A thumb latch on a pair of pruners turns through 30 degrees about this piece, which must hold it down without clamping it. The latch is 1.5 mm thick with a 7.4 mm hole and lies on a wave washer, 7.4 mm inside and 12 mm outside, that has to be kept squeezed to 0.8 mm, where it pushes back with 45 N. Below is a flat boss on an aluminium handle, with 9.7 mm of depth for a thread, and the latch pushes sideways with 170 N. Service counters have No. 2 cross-head drivers; the piece sees rain and is needed 100,000 times a year.

What sets the washer's squeeze is a length, so I make it a shoulder screw: 0.8 mm for the washer plus 1.5 mm for the latch gives a shoulder of 2.3 mm. Tightened down until it seats on the boss, it leaves the latch free. The shoulder is 7.2 mm across, which leaves the latch 0.2 mm and still gives a ring of 21 mm² round an M5 thread to bear on the aluminium. Below a short run-out the thread is 8.5 mm long, 1.7 times its diameter, as suits a soft casting. The run-out is 1.2 mm long and 4.48 mm thick, but a hole tapped M5 is only about 4.13 mm wide inside its thread, so in a boss threaded right up to its face the screw jams before the shoulder seats. I therefore ask the handle's designer to bore out the hole's mouth to 5 mm, 1.3 mm deep. That takes in the whole run-out, so the shoulder seats; the hole keeps 8.4 mm of thread and the ring its 21 mm². A locking patch on the thread keeps the turning latch from working the screw loose. The model below shows the screw without its patch. The pan head is 9 mm wide, so it overlaps the latch's hole all round, and 3.1 mm high with rounded edges under the thumb. It has a No. 2 cross recess. Cold heading with a rolled thread makes all this but the patch from 23MnB4 wire; it is then hardened and zinc plated against the rain, and the patch goes on last.

The part in FreeCAD (millimetres):

```python
"""Latch screw. A pan-head shoulder screw with an M5 thread, whose locking patch isn't drawn."""

import math

import FreeCAD as App
import Part
from FreeCAD import Vector

SHEET_T = 1.5
TIP_R = 0.8
PAN_H = 3.1
CROSS_SPAN, CROSS_W, CROSS_DEPTH = 4.4, 1, 1.9  # straight flanks
LATCH_SCREW_L = 12
WASHER_GAP = 0.8
SHOULDER_D = 7.2
LATCH_THREAD = 5
LATCH_PITCH = 0.8
LATCH_HEAD = [(0, -PAN_H, 0), (3.3, -PAN_H, 1.5), (4.5, -1.6, 1.5), (4.5, 0, 0.2)]
SHOULDER_L = WASHER_GAP + SHEET_T


def turned(x, y, angle):
    a = math.radians(angle)
    return (x * math.cos(a) - y * math.sin(a), x * math.sin(a) + y * math.cos(a))


def rolled_end(d, pitch, start, end):
    """Outline of a rolled thread, from a shoulder over its run-out to a rounded tip."""
    core = (d - 0.65 * pitch) / 2
    return [(core, start, 0), (core, start + 1.5 * pitch, 0), (d / 2, start + 1.5 * pitch, 0), (d / 2, end, TIP_R), (0, end, 0)]


def cross():
    tip, half = CROSS_SPAN / 2, CROSS_W / 2
    wing = [(CROSS_W, -1.3 * half), (tip, -0.7 * half), (tip, 0.7 * half), (CROSS_W, 1.3 * half)]
    return [turned(x, y, angle) for angle in range(0, 360, 90) for x, y in wing]


profile = [*LATCH_HEAD, (SHOULDER_D / 2, 0, 0), (SHOULDER_D / 2, SHOULDER_L, 0),
           *rolled_end(LATCH_THREAD, LATCH_PITCH, SHOULDER_L, LATCH_SCREW_L)]

points = [Vector(x, 0, -y) for x, y, _ in profile]
outline = Part.makePolygon(points + points[:1])
part = Part.Face(outline).revolve(Vector(0, 0, 0), Vector(0, 0, 1), 360)

# round the rims that have a corner radius
for x, y, radius in profile:
    if radius:
        rims = [
            e for e in part.Edges
            if isinstance(e.Curve, Part.Circle)
            and abs(e.Curve.Radius - x) < 1e-4
            and abs(e.Curve.Center.z + y) < 1e-4
        ]
        part = part.makeFillet(radius, rims)

points = [Vector(x, y, PAN_H) for x, y in cross()]
outline = Part.makePolygon(points + points[:1])
recess = Part.Face(outline).extrude(Vector(0, 0, -CROSS_DEPTH))

result = part.cut(recess)
Part.show(result)
```
